This is one side of the hood over the tilt drive on a patient lift's arm. Datum is the lift pivot: s runs down the hood's slope toward the carer, w square to it and upward, y outward from the arm's middle plane.

The opposite side meets it at y 0 and stands 88 mm out; together they should look like one symmetrical body. At the joint, the top is at w 250, and the back passes through s 80, w 88, then s 121, w 150, then s 88, w 250. The arm's flat flank is at y 30, with M4 threads at s -92 and -46, w 52. A 12 mm bush comes up through the top at s -14 and should steady it.

The drive reaches y 28 on this side. The hood keeps hands and splashes away from a 24 V motor, so it must resist flame. 500 a year.

A large, light shell at 500 a year calls for vacuum forming: one simple tool, then a router for the edges and a jig for the holes. I use flame-rated ABS with 3° of draft. The walls are drawn 3 mm thick, but forming stretches the sheet to nearly twice its area, and a 3 mm sheet would leave only about 1.5 mm on average. The sheet must therefore start at about 6 mm.

Symmetry sets the 88 mm width, far more than the drive needs here. The lower flank therefore slopes inward from w 158 until it meets the arm. There it becomes a flat tab, 90 mm wide, which lies on the steel at y 30 and takes the two M4 screws in 4.5 mm holes.

The edge at the middle plane stops 0.1 mm short of it. The two sides are welded there with hot air and rod and dressed flush, so no screws or flanges show. Half of a 12.4 mm square opening in the top edge fits round the bush, which holds the hood's upper end. Rounded outer edges suit both the forming and the carer's hands.

CAD program (build123d, mm):

```python
"""Hood far. X is s and Y is w, from the lift pivot; this side lies at negative Z, so y is -Z."""

import functools
import math
from build123d import *

PLATE = 5
WALL = 3
DRAFT = 3
CLEAR = {3: 3.4, 4: 4.5, 5: 5.5, 6: 6.6, 8: 9}  # ISO 273 medium
ARM_TUBE = 50
ARM_HALF = ARM_TUBE / 2 + PLATE
HOOD_HALF, HOOD_TOP, HOOD_BOTTOM, HOOD_CREASE, HOOD_EDGE, HOOD_BLEND = 88, 250, 88, 158, 11, 8
HOOD_TAB, HOOD_ROOT_GAP = (-114, -24, 22), 0.2
HOOD_SCREWS = [(-92, 52), (-46, 52)]
RELEASE_AT = -14
RELEASE_HOLE = 12.4


def sind(angle):
    return math.sin(math.radians(angle))


def cosd(angle):
    return math.cos(math.radians(angle))


def belt(circles, inset=0):
    """The outline that runs anticlockwise round circles (x, y, r): r < 0 is a hollow corner, 0 a sharp one."""
    rings = [(Vector(x, y), r - inset) for x, y, r in circles]
    pairs = list(zip(rings, rings[1:] + rings[:1]))
    ways = [math.atan2((b - a).Y, (b - a).X) - math.asin((s - r) / (b - a).length) for (a, r), (b, s) in pairs]
    touch = lambda centre, r, way: centre + Vector(math.sin(way), -math.cos(way)) * r
    edges = []
    for ((a, r), (b, s)), before, way in zip(pairs, ways[-1:] + ways, ways):
        if r:
            turn = (way - before) % math.copysign(math.tau, r)
            edges.append(Edge.make_three_point_arc(*(touch(a, r, before + turn * k / 2) for k in range(3))))
        edges.append(Edge.make_line(touch(a, r, way), touch(b, s, way)))
    return Face(Wire(edges))


def corners(*points):
    """The circles in the corners (x, y, radius) of an anticlockwise polygon."""
    spots, circles = [Vector(p[0], p[1]) for p in points], []
    for point, before, here, after in zip(points, spots[-1:] + spots, spots, spots[1:] + spots[:1]):
        a, b, r = (before - here).normalized(), (after - here).normalized(), point[2] if len(point) > 2 else 0
        centre = here + (a + b) * (r / a.cross(b).length) if r else here
        circles.append((centre.X, centre.Y, math.copysign(r, b.cross(a).Z)))
    return circles


def panel(x0, x1, y0, y1, r=0):
    return corners((x0, y0, r), (x1, y0, r), (x1, y1, r), (x0, y1, r))


def prism(circles, z0, z1, inset=0):
    return Solid.extrude(Plane.XY.offset(z0) * belt(circles, inset), (0, 0, z1 - z0))


def drafted(circles, z0, z1, angle, level, inset=0):
    """An outline that holds at the level given, and leans in above it."""
    block = prism(circles, z0, z1, inset / cosd(angle))
    return block.draft([f for f in block.faces() if abs(f.normal_at().Z) < 0.1], Plane.XY.offset(level), angle)


def creases(shape):
    """The edges at which two faces meet at an angle."""
    meeting = {}
    for face in shape.faces():
        for edge in face.edges():
            meeting.setdefault(edge, []).append(face)
    return ShapeList(e for e, f in meeting.items() if len(f) == 2 and f[0].normal_at(e @ 0.5).get_angle(f[1].normal_at(e @ 0.5)) > 5)


def beyond(point, normal, inset=0, size=900):
    """All that lies on the outer side of a facet."""
    return Plane(point, z_dir=normal) * prism(panel(-size / 2, size / 2, -size / 2, size / 2), -inset, size)


def rod(d, start, way, length):
    return Solid.make_cylinder(d / 2, length, Plane(start, z_dir=way))


HOOD_SIDE = corners((-215, HOOD_BOTTOM), (80, HOOD_BOTTOM), (121, 150), (88, HOOD_TOP), (-215, HOOD_TOP))
HOOD_TRIM = corners((-176, HOOD_BOTTOM - 2, 9), (HOOD_TAB[0], HOOD_BOTTOM - 2, 9), (HOOD_TAB[0], HOOD_TAB[2], 3), (HOOD_TAB[1], HOOD_TAB[2], 9),
                    (HOOD_TAB[1], HOOD_BOTTOM - 2, 9), (40, HOOD_BOTTOM - 2, 9), (60, 50), (150, 50), (150, 280), (-75, 280))
HOOD_RELEASE_SLOT = panel(RELEASE_AT - RELEASE_HOLE / 2, RELEASE_AT + RELEASE_HOLE / 2, HOOD_TOP - 15, HOOD_TOP + 15)


@functools.cache
def hood_form(inset):
    tab = ARM_HALF + WALL
    walls = [(a, Vector(b[1] - a[1], a[0] - b[0]).normalized()) for a, b in zip(HOOD_SIDE, HOOD_SIDE[1:] + HOOD_SIDE[:1])]
    with BuildPart() as pad:
        add(drafted(panel(-230, 14, 0, 120, HOOD_BLEND + 2), -8, tab - inset, DRAFT, 0, inset))
        fillet(pad.faces().sort_by(Axis.Z)[-1].edges(), HOOD_BLEND - 2 - inset)
    with BuildPart() as part:
        add(prism(panel(-260, 160, 40, 300), -8, HOOD_HALF - inset))
        add([beyond((a[0], a[1], 0), out * cosd(DRAFT) + Vector(0, 0, sind(DRAFT)), inset) for a, out in walls], mode=Mode.SUBTRACT)
        add(beyond((58, 118, HOOD_HALF), (0.7, -0.1, 0.7), inset), mode=Mode.SUBTRACT)
        fillet([e for e in part.edges() if (e @ 0.5).Z > -7], HOOD_EDGE - inset)
        chine = beyond((0, HOOD_CREASE, HOOD_HALF), (0, tab - HOOD_HALF, HOOD_CREASE - HOOD_BOTTOM - 8), inset)
        add(chine.intersect(beyond((-7, HOOD_CREASE, HOOD_HALF), (-0.32, -0.55, 0.77), inset)), mode=Mode.SUBTRACT)
        fillet([e for e in creases(part.part) if (e @ 0.5).Z > 0], HOOD_BLEND - inset)
        add(pad.part)
    return part.part


@functools.cache
def make_hood_near():
    """The hood is formed in two halves, which are welded into one shell in a jig, with hot air and rod, and dressed flush"""
    with BuildPart() as part:
        add(hood_form(0))
        add(hood_form(WALL), mode=Mode.SUBTRACT)
        add(prism(HOOD_TRIM, HOOD_ROOT_GAP / 2, 100), mode=Mode.INTERSECT)
        add([prism(HOOD_RELEASE_SLOT, -1, RELEASE_HOLE / 2), *(rod(CLEAR[4], (s, w, 20), (0, 0, 1), 20) for s, w in HOOD_SCREWS)], mode=Mode.SUBTRACT)
    return part.part


shape = make_hood_near()
about = Plane.XY

with BuildPart() as part:
    add(shape.mirror(about))

result = part.part
```
